Inside a robot's upper arm, a servo motor drives a reducer directly on the joint's axis. This piece joins motor, reducer and arm.

Datum: a flat ledge in the arm, z = 0, inside a milled seat 147 mm across that is too loose to centre anything. The motor's face lies at z = 0, behind the ledge's opening: pilot 70, four M6 on a 90 circle. The reducer's flange, 142 across with a 118 x 1.5 O-ring in its face, seats at z = 8; twelve M5 on a 132 circle go on into the ledge. Two 6 mm dowels stand 7 mm out of the ledge, opposite each other on the same circle and midway between screws, with their spacing true to ±0.05; the motor's M6 lie at 45° to their line. Motor and reducer must share an axis, and lie within about 0.05 mm of the arm's. A cable bracket needs two M3 threads, 16 apart, 52 from the axis on the motor's side, a quarter turn from the dowels. Reducer grease must not reach the motor. Peak torque is 433 N m. 800 a year.

What matters is one axis for motor and reducer, so both seats are turned in one chucking: a 70 mm bore for the motor's pilot and a 142 mm recess, 5 mm deep, for the reducer. The plate between is 8 mm thick, as the stack asks. It is 7075-T6, which gives strong M6 threads in that thickness.

The outside is 146.87 mm, loose in the arm's seat. The dowels place the piece instead: one in a reamed hole, the other in a slot 6.03 mm wide that points at the first. The slot gives ±0.5 mm along the line, ten times the spacing error, and hardly any across it. Hole and slot are cut in one set-up, trued on the 70 mm bore, because their place from it is what centres the piece.

The M5 screws clamp the whole stack. At 66 mm radius, 433 N m asks for 6.6 kN of friction; twelve screws at 7 kN and a coefficient of 0.15 give 12.6 kN.

A step round the motor's pilot holds a 1 mm O-ring against the grease. The reducer's own O-ring seals on the plate inside the M5 circle. The four M6 threads go through the plate between the two rings, so their screws are set in thread locker, which seals them.

CAD program (OpenSCAD, mm):

```openscad
// J2 motor adapter.

$fn = 96;

LEAD_IN = 0.5;
MILLED_PLAY = 0.1;  // in seats too wide for the boring head; no gear or bearing is centred by them
M3_PITCH = 0.5;
M5_CLEAR = 5.5;
DRILL_POINT = 140;

J2_UNIT_FLANGE_D = 142;
J2_UNIT_FLANGE_BOLTS = [132, 12];  // pitch circle, count
MOTOR_750_PILOT = 70;
MOTOR_750_BOLTS = [90, 4, 6];  // pitch circle, count, thread
PILOT_CORD = 1;
DOWEL_D = 6;
J2_ADAPTER_T = 8;
J2_ADAPTER_D = 147;
J2_ADAPTER_RIM = 5;
BRACKET_PITCH = 16;
DOWEL_FLOAT = 0.5;  // the second dowel of a pair lies in a slot that points at the first: its room each way along it,
DOWEL_SLOT_PLAY = 0.03;  // and in all across it
MOTOR_BRACKET_Y = 52;  // on the back of the J2 motor's adapter

eps = 0.01;

// The radius of what slides into a seat.
function pilot_r(seat) = seat / 2 - 0.015;

// A bolt ring; it straddles the x axis.
module ring(circle, count) {
    for (k = [0 : count - 1])
        rotate([0, 0, (180 + 360 * k) / count])
            translate([circle / 2, 0, 0])
                children();
}

module through_hole(d) {
    translate([0, 0, -eps])
        cylinder(d = d, h = J2_ADAPTER_T + 2 * eps);
}

// A blind tapped hole that goes up from z = 0, with its drill point.
module tapped_hole(d, pitch, depth) {
    core = (d - pitch) / 2;
    drilled = depth + 2 * pitch;
    rotate_extrude()
        polygon([
            [0, -eps], [d / 2, -eps], [d / 2, depth],
            [core, depth], [core, drilled],
            [0, drilled + core / tan(DRILL_POINT / 2)]
        ]);
}

// Its rim centres the reducer on the motor; two dowels, in a hole and a slot, centre both on the arm's axis.
module j2_adapter_body() {
    r = pilot_r(J2_ADAPTER_D - MILLED_PLAY);
    seat = J2_UNIT_FLANGE_D / 2;
    bore = MOTOR_750_PILOT / 2;
    top = J2_ADAPTER_T + J2_ADAPTER_RIM;
    c = LEAD_IN;
    rotate_extrude($fn = 360)
        polygon([
            [bore, J2_ADAPTER_T], [seat, J2_ADAPTER_T],
            [seat, top - c], [seat + c, top],
            [r - c, top], [r, top - c],
            [r, c], [r - c, 0],
            // The seat of the O-ring that keeps the grease from passing a motor's pilot.
            [bore + 1.4 * PILOT_CORD, 0],
            [bore + 1.4 * PILOT_CORD, 0.8 * PILOT_CORD],
            [bore, 0.8 * PILOT_CORD]
        ]);
}

difference() {
    j2_adapter_body();

    // reducer bolts
    ring(J2_UNIT_FLANGE_BOLTS[0], J2_UNIT_FLANGE_BOLTS[1])
        through_hole(M5_CLEAR);

    // dowel
    translate([J2_UNIT_FLANGE_BOLTS[0] / 2, 0, 0])
        through_hole(DOWEL_D);

    // dowel slot
    translate([-J2_UNIT_FLANGE_BOLTS[0] / 2, 0, 0])
        hull()
            for (x = [-DOWEL_FLOAT, DOWEL_FLOAT])
                translate([x, 0, 0])
                    through_hole(DOWEL_D + DOWEL_SLOT_PLAY);

    // motor screws
    ring(MOTOR_750_BOLTS[0], MOTOR_750_BOLTS[1])
        through_hole(MOTOR_750_BOLTS[2]);

    // bracket
    for (x = [-BRACKET_PITCH / 2, BRACKET_PITCH / 2])
        translate([x, MOTOR_BRACKET_Y, 0])
            tapped_hole(3, M3_PITCH, 5);
}
```
